A servo motor's stator needs magnetic sheets that carry twelve coils, one on each tooth, round an eight-pole rotor 55.6 mm across; at 3,000 rpm the field alternates at 200 Hz. Measured from the axis, the stack sits in a housing bore of 118 mm, an M5 set screw comes in along +y to 57 mm and must hold it against 27.9 N m, and four moulded pegs of 2 mm stand at 0, 90, 180 and 270 degrees on a 108 mm circle that can be 0.3 mm out. Each coil has 46 turns of 1.14 mm wire, laid by a needle 2.6 mm across over slot liners 0.5 mm thick, one tooth points along +y, and 660,000 sheets are needed a year.

At 660,000 a year this is work for a progressive die. The strip is 0.5 mm M400-50A, thin enough for 200 Hz, and comes with bonding varnish, so the stack needs no rivets or welds.

- The outside is 117.9, which leaves 0.05 all round for glue. The bore of 57 gives a running gap of 0.7.
- The teeth are parallel and 9 wide, so the coils lie flat against them. The slots open 3 mm, 0.2 more than the needle on each side.
- Peg holes of 2.5 give each peg 0.25 of play all round. They lie behind teeth, where the field divides to both sides, and three of them leave 3.7 of iron outside.
- The keyway is 5.2 wide with its floor at 57, for the set screw. It leaves a web of 1.75 to the peg hole under it.

CAD program (build123d, mm):

```python
"""Lamination."""

from math import cos, radians, sin, tan
from build123d import *

STATOR_D, STATOR_BORE = 118, 57
SHEET_D = STATOR_D - 0.1  # room for the epoxy; it is cured at 130 C, so that the frame grips it at any working heat
KEYWAY_W, KEYWAY_FLOOR = 5.2, 57  # takes the stator screw, which clocks, keys and earths the stack
SHEET_T = 0.5
SLOTS, TOOTH_W, SLOT_MOUTH, SHOE_T, SHOE_ROOT, SLOT_FLOOR, SLOT_R = 12, 9, 3, 1, 31.2, 52.2, 0.6
SLOT_ANGLE = 360 / SLOTS
PEG_PCD = 108
PEG_HOLE = 2.5


def polar(r, angle):
    return r * cos(radians(angle)), r * sin(radians(angle))


def turned(point, angle):
    """A point of a sketch, turned about the axis."""
    c, s = polar(1, angle)
    return point[0] * c - point[1] * s, point[0] * s + point[1] * c


def pinwheel(point):
    return [turned(point, 90 * k) for k in range(4)]


def lean(height, angle):
    return height * tan(radians(angle))


PEGS = pinwheel((PEG_PCD / 2, 0))


def outline(points, plane=Plane.XY):
    """A face from corners (u, v) or (u, v, radius)."""
    with BuildSketch() as sk:
        Polygon(*[p[:2] for p in points], align=None)
        for p in points:
            if len(p) == 3:
                fillet(sk.vertices().sort_by_distance((*p[:2], 0))[0], p[2])
    face = sk.face()
    return plane * (face if face.normal_at().Z > 0 else -face)


def slot_corners():
    """One slot, its middle on +y, from mouth to mouth."""
    root = turned((-TOOTH_W / 2, SHOE_ROOT), -SLOT_ANGLE / 2)
    floor = (root[0] + lean(SLOT_FLOOR - root[1], SLOT_ANGLE / 2), SLOT_FLOOR, SLOT_R)
    side = [(SLOT_MOUTH / 2, STATOR_BORE / 2 - 1), (SLOT_MOUTH / 2, STATOR_BORE / 2 + SHOE_T), root, floor]
    return side + [(-x, *rest) for x, *rest in side[::-1]]


KEYWAY = [(side * KEYWAY_W / 2, y, 0.5) for side, y in ((-1, KEYWAY_FLOOR), (1, KEYWAY_FLOOR), (1, STATOR_D / 2 + 1), (-1, STATOR_D / 2 + 1))]

with BuildPart() as p:
    with BuildSketch():
        Circle(SHEET_D / 2)
        Circle(STATOR_BORE / 2, mode=Mode.SUBTRACT)
        with PolarLocations(0, SLOTS, SLOT_ANGLE / 2):
            add(outline(slot_corners()), mode=Mode.SUBTRACT)
        with Locations(PEGS):
            Circle(PEG_HOLE / 2, mode=Mode.SUBTRACT)
        add(outline(KEYWAY), mode=Mode.SUBTRACT)
    extrude(amount=SHEET_T)

result = p.part
```
